A slide stainer's wet tub needs a cross wall between its rinse stations and the bay for loading racks. The wall also closes the open side of a small oven. Measure u forward from the tub's rear wall and v up from its floor.

- Tub inside: 364 mm from rear to front. The floor is level to u = 174, then rises 14 mm to the front.
- Three rails end at the wall, centred on u = 12, 182 and 352, with their tops at v = 120. Each has a tab 10 mm wide and 1.5 mm thick, and comes in from above.
- The oven is a U, 133 mm wide, centred on u = 97 and reaching v = 144. Four M4 screws hold it, at u = 19.5 and 174.5, v = 64 and 90.
- Spills in the loading bay must run to a gutter on the other side, under the level floor.
- Solvents, dyes, water; 400 a year.

The wall follows the tub's inside profile, so it can be welded to the front, the rear and the sloping floor. I cut it flat from 2 mm stainless 304: it stands the liquids, welds to the tub, and needs no fold.

Its general top is at v = 120, level with the rails. Only over the oven's width does a tongue rise to v = 144, so the oven is closed to its rim without a wall standing in the way elsewhere. The rail tabs drop into open notches 10.2 mm wide, which locate the rails before welding.

Along the whole level part of the floor I leave a gap 12 mm high and 174 mm long. Spills pass there straight to the gutter. The oven's four holes are 5.4 mm, for M4 clinch nuts, because 2 mm of sheet is too thin for a good thread and the back is hard to reach once the tub is built.

The model, in CadQuery:

```python
"""Divider, in the machine's coordinates: u = x - 171 and v = z - 82."""

from math import hypot
import cadquery as cq

CHASSIS_T = 2
PANEL_T = 1.5
REAR_ROW, RAIL_X = 268, (183, 353, 523)
RIM_Z, RAIL_Z, FLOOR_Z = 226, 202, 82
TUB_REAR = 171
TUB_FRONT = 535
DIVIDER_Y = 713
FLOOR = [(169, 80), (345, 80), (537, 94)]  # falls toward the gutter
RAIL_TAB, TAB_PLAY = 5, 0.1
TROUGH_LONG = 133
CLINCH_HOLE = 5.4  # M4


def floor_top(x):
    """The height of the sloping floor's upper face."""
    (x0, z0), (x1, z1) = FLOOR[1:]
    slope = (z1 - z0) / (x1 - x0)
    return z0 + slope * (x - x0) + CHASSIS_T * hypot(1, slope)


rear, front = REAR_ROW - TROUGH_LONG / 2, REAR_ROW + TROUGH_LONG / 2
gutter_x = FLOOR[1][0]
spill_z = FLOOR_Z + 12  # spills from the load drawer run off to the gutter

plate = (
    cq.Workplane("XZ", origin=(0, DIVIDER_Y, 0))
    .polyline([
        (TUB_REAR, RAIL_Z),
        (TUB_REAR, spill_z),
        (gutter_x, spill_z),
        (gutter_x, floor_top(gutter_x)),
        (TUB_FRONT, floor_top(TUB_FRONT)),
        (TUB_FRONT, RAIL_Z),
        (front, RAIL_Z),
        (front, RIM_Z),
        (rear, RIM_Z),
        (rear, RAIL_Z),
    ])
    .close()
    .extrude(-CHASSIS_T)
    .edges("|Y and >X")
    .edges("<Z")
    .fillet(CHASSIS_T)
)

rail_slots = (
    cq.Workplane("XZ", origin=(0, DIVIDER_Y, 0))
    .pushPoints([(x, RAIL_Z + (0.3 - PANEL_T) / 2) for x in RAIL_X])
    .rect(2 * (RAIL_TAB + TAB_PLAY), PANEL_T + 0.3 + 2 * TAB_PLAY)
    .extrude(-CHASSIS_T)
)

screw_holes = (
    cq.Workplane("XZ", origin=(0, DIVIDER_Y, 0))
    .pushPoints([(REAR_ROW + way * (TROUGH_LONG / 2 + 11), z) for way in (-1, 1) for z in (146, 172)])
    .circle(CLINCH_HOLE / 2)
    .extrude(-CHASSIS_T)
)

result = plate.cut(rail_slots).cut(screw_holes)
```
